- Job: covers a servo motor's brake and carries the encoder behind it, keeping brake dust out.
- Datum: the motor's mounting face and shaft axis; z rearward, angles from +x towards +y.
- Rear bracket: meets at z 61.5, 72 mm spigot 3 mm long, 3 mm dowel at radius 42.5, 240°.
- Brake: 64 mm across, ends at z 83.95.
- Four M3x35 screws into the bracket, radius 28, at 45, 135, 225, 315°, heads seated at z 89.
- Shaft: 8 mm, with an 8 x 15 x 3 lip seal at z 84.6.
- Encoder base: 50 mm across, seated at z 89, pilot 11.94 mm and 1.2 long; three M2 screws, radius 21.5, at 30, 150, 270°, ending at z 86.1.
- Encoder cover: z 92, bore 72; M3 screws, radius 42.5, at 60, 150, 240, 330°, ending at z 85.5; dowel at 300°.
- Room: 80 mm square, clear of 10 mm screw heads at radius 45, on the diagonals.
- IP55; 20,000 a year.

Two rooms back to back with one wall between them make a simple die casting: A380, with a core from each end.

The wall lies at z 86 to 89. Its 3 mm give the encoder's M2 screws 2.9 mm of thread. Where the four M3x35 heads press, bosses 12 mm wide thicken it to 4.6 mm and carry the pull into the wall. They end at z 84.4, which leaves 0.45 mm to the brake.

The 15 mm seal seat and the 12 mm hole for the encoder's pilot are bored in line from the front, along with the 72 mm register. So the encoder sits true to the joint that centres the housing.

At the rear a spigot with an O-ring groove takes the cover. Its screws find 6.5 mm of thread in blind holes, which keep the joint closed. The lugs are 30 mm long and would be thick lumps if solid, so deep pockets core them out. The outline has grooved corners for the mounting screws.

The model, in CadQuery:

```python
"""Brake housing."""

import math
import cadquery as cq

HALF = 40  # axis to each flat
ARM = 25.5  # half width of each flat
GROOVE_R = 6.5  # corner grooves, which clear the mounting bolts
REAR_EDGE_R = 2.2
HOUSING_Z = 61.5
COVER_Z = 92
SCREW_R = 42.5  # circle of the tie and cover screws
TIE_ANGLES, COVER_ANGLES = (30, 120, 210, 300), (60, 150, 240, 330)
STOCK = 0.6  # machining stock on die castings
CORE_DRAFT = 3
ROOT_R, FLOOR_R = 0.8, 0.5  # fillets at the foot of ribs and bosses, and in cored pockets
DEEP_POCKET = [(34.4, 15.5, 1.6), (38.1, 15.5, 1.6), (38.1, 23, 1.6), (30.2, 23, 1.6)]  # a deep one
SCREW_POCKETS = ([(35.9, 11, 1.2), (38.2, 11, 1.2), (38.2, 17.4, 1.2), (33.5, 17.4, 1.2)],
                 [(32.2, 19.2, 1), (33.8, 19.2, 1), (33.8, 23.2, 1), (29.4, 23.2, 1)])  # on both sides of a screw
CLEAR = {2: 2.4, 2.5: 2.9, 3: 3.4}  # clearance holes by thread
PITCH = {2: 0.4, 2.5: 0.45, 3: 0.5}
POINT = 0.5 / math.tan(math.radians(70))  # height of a 140 degree drill point, for each mm of diameter
BORE_D = 72
SPIGOT_L, SPIGOT_WALL, SPIGOT_PLAY = 3, 2.2, 0.05
RING_GROOVE_W = 1.3
RING_GROOVE_DEEP = 0.8
RING_LAND = 0.7
LEAD = 0.4  # lead-in chamfers
EDGE = 0.2  # broken edges
DOWEL_D = 3
DOWEL_PLAY = 0.1
DOWEL_DRILL = 5.5
DOWEL_ANGLES = {HOUSING_Z: 240, COVER_Z: 300}
BRAKE_R = 28
HOUSING_WALL_Z = 86
FLOOR_Z = 89
HOUSING_DRAFT, ROOM_R, REGISTER_L = 0.8, 35.3, 3.6
HOUSING_ANGLES = (45, 135, 225, 315)  # of its screws, on the brake's circle
HOUSING_BOSS_Z, HOUSING_BOSS_W = 84.4, 12  # bosses carry the screws' pull into the wall
COVER_THREAD, COVER_DRILL = 7.5, 9
SEAL_D, SEAL_W, SEAL_Z, SEAL_BOSS_D, SEAL_HOLE_D = 15, 3, 84.6, 21, 12
POST_R = 21.5
POST_ANGLES = (30, 150, 270)


def polar(r, angle):
    return r * math.cos(math.radians(angle)), r * math.sin(math.radians(angle))


def circle_of(r, angles):
    return [polar(r, a) for a in angles]


def lean(depth, angle):
    return depth * math.tan(math.radians(angle))


def corners(points):
    """For each corner (x, y) or (x, y, radius) of a closed outline: the point, its radius and the unit ways to both neighbours."""
    spots = [cq.Vector(p[0], p[1]) for p in points]
    return [(b, p[2] if len(p) > 2 else 0, (a - b).normalized(), (c - b).normalized())
            for p, a, b, c in zip(points, spots[-1:] + spots, spots, spots[1:] + spots[:1])]


def rounded(points):
    """Each corner as its point, or as start, middle and end of its arc."""
    result = []
    for spot, radius, back, ahead in corners(points):
        if radius:
            half = back.getAngle(ahead) / 2
            reach, rise = radius / math.tan(half), radius / math.sin(half) - radius
            result.append([spot + back * reach, spot + (back + ahead).normalized() * rise, spot + ahead * reach])
        else:
            result.append([spot])
    return result


def outline(workplane, points):
    """A closed outline through (x, y) or (x, y, corner radius)."""
    bends = rounded(points)
    path = workplane.moveTo(bends[0][0].x, bends[0][0].y)
    for i, bend in enumerate(bends):
        if i > 0:
            path = path.lineTo(bend[0].x, bend[0].y)
        if len(bend) == 3:
            path = path.threePointArc(bend[1], bend[2])
    return path.close()


def drafted(points, z0, z1, angle):
    """A loft from an anticlockwise outline at z0 to the same at z1, drawn in by the draft angle."""
    inset, moved = lean(abs(z1 - z0), angle), []
    for spot, radius, back, ahead in corners(points):
        side = math.copysign(1, ahead.cross(back).z)  # +1 at an outside corner
        spot = spot + (back + ahead).normalized() * (side * inset / math.sin(back.getAngle(ahead) / 2))
        moved.append((spot.x, spot.y, radius and radius - side * inset))
    wires = [outline(cq.Workplane("XY", origin=(0, 0, z)), p).val() for z, p in ((z0, points), (z1, moved))]
    return cq.Workplane(obj=cq.Solid.makeLoft(wires, True))


def turned(points):
    """A half section through (r, z) or (r, z, corner radius), revolved about z."""
    return outline(cq.Workplane("XZ"), points).revolve(360, (0, 0, 0), (0, 1, 0))


def bore(profile):
    """The room inside a bored profile."""
    return turned([(0, profile[0][1]), *profile, (0, profile[-1][1])])


def blind_thread(d, thread, drill):
    """A tapped hole that goes down from z = 0."""
    core = (d - PITCH[d]) / 2
    return turned([(0, 0), (d / 2, 0), (d / 2, -thread), (core, -thread), (core, -drill), (0, -drill - 2 * core * POINT)])


def dowel_hole(z, way, play=0):
    """The dowel's hole in the joint face at z; way is +1 if it runs to the rear."""
    r = (DOWEL_D + play) / 2
    hole = bore([(r, z), (r, z + way * DOWEL_DRILL), (r / 10, z + way * (DOWEL_DRILL + lean(0.9 * r, 31)))])
    return hole.translate((*polar(SCREW_R, DOWEL_ANGLES[z]), 0))


def but(angles, angle):
    return [a for a in angles if a != angle]


def body_corners(half, arm, edge):
    """The body's outline: a square with grooved corners."""
    points = []
    for turn in range(0, 360, 90):
        c, s = polar(1, turn)
        corner = [(half, arm, edge), (arm, arm, GROOVE_R), (arm, half, edge)]
        points += [(x * c - y * s, x * s + y * c, r) for x, y, r in corner]
    return points


def lug_pockets(outlines, angles, z0, z1, draft=CORE_DRAFT):
    """Cores that run from z0 to z1 in the lugs at those screw angles."""
    cores = cq.Workplane()
    for points in outlines:
        for angle in angles:
            placed = [(y, x, r) for x, y, r in points[::-1]] if angle % 90 > 45 else points
            core = drafted(placed, z0, z1, draft).faces("<Z" if z1 < z0 else ">Z").edges().fillet(FLOOR_R)
            cores = cores.union(core.rotate((0, 0, 0), (0, 0, 1), angle - angle % 90))
    return cores


def spigot_cut(bore_d, z):
    """What is turned off a cast spigot and its shoulder, with the O-ring's groove."""
    r, tip = (bore_d - SPIGOT_PLAY) / 2, z + SPIGOT_L
    floor, inner, over = bore_d / 2 - RING_GROOVE_DEEP, bore_d / 2 - SPIGOT_WALL - 1, tip + 2
    z0, z1 = z + RING_LAND, z + RING_LAND + RING_GROOVE_W
    return turned([(inner, over), (inner, tip), (r - EDGE, tip), (r, tip - 2 * EDGE), (r, z1), (floor, z1),
                   (floor, z0), (r, z0), (r, z), (2 * HALF, z), (2 * HALF, over)])


def cast_spigot(bore_d, z):
    """A spigot as cast, with its stock and a fillet at its foot."""
    r, foot, tip = bore_d / 2 + STOCK, z + STOCK, z + SPIGOT_L + STOCK
    return turned([(0, z), (r + 0.8, z), (r + 0.8, foot), (r + 0.2, foot, FLOOR_R), (r, tip), (0, tip)])


def register_cut(z):
    """The joint face at z, and the bore that takes a spigot."""
    return turned([(0, z - 2), (2 * HALF, z - 2), (2 * HALF, z), (BORE_D / 2 + LEAD, z), (BORE_D / 2, z + LEAD),
                   (BORE_D / 2, z + REGISTER_L, 0.4), (0, z + REGISTER_L)])


SEAL_PROFILE = [(SEAL_D / 2 + LEAD, HOUSING_BOSS_Z), (SEAL_D / 2, HOUSING_BOSS_Z + LEAD), (SEAL_D / 2, SEAL_Z + SEAL_W), (SEAL_HOLE_D / 2, SEAL_Z + SEAL_W), (SEAL_HOLE_D / 2, FLOOR_Z + 0.3)]


def housing_casting():
    parting, rear, rim = HOUSING_Z - STOCK, COVER_Z + SPIGOT_L + STOCK, BORE_D / 2 - SPIGOT_WALL
    seat, hole, boss = SEAL_D / 2 - STOCK, SEAL_HOLE_D / 2 - STOCK, SEAL_BOSS_D / 2
    body = drafted(body_corners(HALF, ARM, REAR_EDGE_R), parting, COVER_Z + STOCK, HOUSING_DRAFT)
    body = body.union(cast_spigot(BORE_D, COVER_Z))
    # Brake room, seal boss and encoder room
    body = body.cut(turned([
        (0, parting), (ROOM_R, parting), (ROOM_R - lean(HOUSING_WALL_Z - parting, 2), HOUSING_WALL_Z, 1.5), (boss + 0.2, HOUSING_WALL_Z, 0.8), (boss, HOUSING_BOSS_Z),
        (seat + 0.15, HOUSING_BOSS_Z), (seat - 0.15, SEAL_Z + SEAL_W - STOCK, 0.8), (hole + 0.1, SEAL_Z + SEAL_W - STOCK), (hole - 0.1, FLOOR_Z),
        (rim - 0.1, FLOOR_Z, 0.8), (rim + 0.3, rear), (0, rear)]))

    # Screw bosses, with a fillet where they meet the wall
    x, w = BRAKE_R + 2, HOUSING_BOSS_W / 2
    screw_boss = drafted([(x - w, -w, 1), (x + w, -w, 1), (x + w, w, 1), (x - w, w, 1)],
                         HOUSING_BOSS_Z, HOUSING_WALL_Z + 1, -CORE_DRAFT)
    bosses = cq.Workplane()
    for angle in HOUSING_ANGLES:
        bosses = bosses.union(screw_boss.rotate((0, 0, 0), (0, 0, 1), angle))
    room_shape, boss_shape = body.val(), bosses.val()

    def at_foot(edge):
        """Whether the edge lies both on a boss and on the room's wall."""
        middle = cq.Vertex.makeVertex(*edge.positionAt(0.5).toTuple())
        return middle.distance(boss_shape) < 1e-3 and middle.distance(room_shape) < 1e-3

    body = body.union(bosses).edges().filter(at_foot).fillet(ROOT_R)

    front_dowel, rear_dowel = DOWEL_ANGLES[HOUSING_Z], DOWEL_ANGLES[COVER_Z]
    front_lugs = (*but(COVER_ANGLES, front_dowel), rear_dowel)
    body = body.cut(lug_pockets([DEEP_POCKET], but(TIE_ANGLES, rear_dowel), COVER_Z + STOCK, HOUSING_Z + REGISTER_L, 2))
    body = body.cut(lug_pockets([DEEP_POCKET], front_lugs, parting, COVER_Z - COVER_DRILL - 2.5, 2.2))
    body = body.cut(lug_pockets(SCREW_POCKETS, front_lugs, COVER_Z + STOCK, COVER_Z - COVER_THREAD))
    middle_z = (HOUSING_Z + COVER_Z) / 2
    for mouth, floor in ((parting, middle_z - 2), (COVER_Z + STOCK, middle_z + 2)):  # the lug with a dowel and a screw is cored from both ends
        body = body.cut(lug_pockets(SCREW_POCKETS, [front_dowel], mouth, floor, 2))
    return body


housing = (
    housing_casting()
    .cut(register_cut(HOUSING_Z))
    .cut(spigot_cut(BORE_D, COVER_Z))
    .cut(bore(SEAL_PROFILE))
    .cut(cq.Workplane("XY").pushPoints(circle_of(BRAKE_R, HOUSING_ANGLES)).circle(CLEAR[3] / 2).extrude(COVER_Z))
    .cut(cq.Workplane("XY").pushPoints(circle_of(POST_R, POST_ANGLES)).circle(2 / 2).extrude(COVER_Z))  # M2
)
tapped = blind_thread(3, COVER_THREAD, COVER_DRILL)
for x, y in circle_of(SCREW_R, COVER_ANGLES):
    housing = housing.cut(tapped.translate((x, y, COVER_Z)))
housing = housing.cut(dowel_hole(HOUSING_Z, 1, DOWEL_PLAY)).cut(dowel_hole(COVER_Z, -1))

result = housing
```
